There is unused room above the clamp bands of an underwater robot, and I want floats in it: three per robot, six a year, one shape for all places. Each should lift at least 40 g net in fresh water and stand 100 m depth.

Heights are from the hull's axis. A band's lug, 42 wide, reaches up to 74. Overhead is a cover whose inside, at the tightest place, is a half ellipse 67 half wide that rises from height 34 to 108. Each float has 30 mm of length along the hull. It is glued to two rails, 4 wide and 26 either side of the centre line, which are cut to your top face. It goes into the cover from below, through an opening 120.8 wide.

One shape for three places means designing for the tightest. A segment of a circle does it: radius 60 about a centre at height 46, cut off flat at 76. The flat clears the lug by 2 mm. The top reaches 106, 2 mm below the cover, and the chord of 104 passes the opening easily.

At 28 mm long the block holds 2,211 mm² × 28 = 62 cm³. In rigid closed-cell PVC foam of 200 kg/m³ that is 49 g of net lift. Softer foam would shrink at 1.0 MPa and lose its lift where it is needed.

A router cuts it from slab with one arc and one straight line. The arc also gives the rails a smooth face to bond to.

CAD program (build123d, mm):

```python
"""Band foam."""

from build123d import *

FOAM = {"front": (215, 75, 63, 95.5, 27), "middle": (323.5, 47, 66.5, 113.5, 32), "rear": (536, 60, 61, 90, 31), "band": (293, 28, 60, 106, 46)}
BAND_FOAM_FOOT = 76


def band_foam_section():
    radius, _, centre = FOAM["band"][2:]
    with BuildSketch(mode=Mode.PRIVATE) as section:
        with Locations((0, centre)):
            Circle(radius)
        with Locations((0, BAND_FOAM_FOOT)):
            Rectangle(3 * radius, 3 * radius, align=(Align.CENTER, Align.MAX), mode=Mode.SUBTRACT)
    return section.sketch


with BuildPart() as block:
    extrude(band_foam_section(), FOAM["band"][1], dir=(0, 0, 1))

result = block.part
```
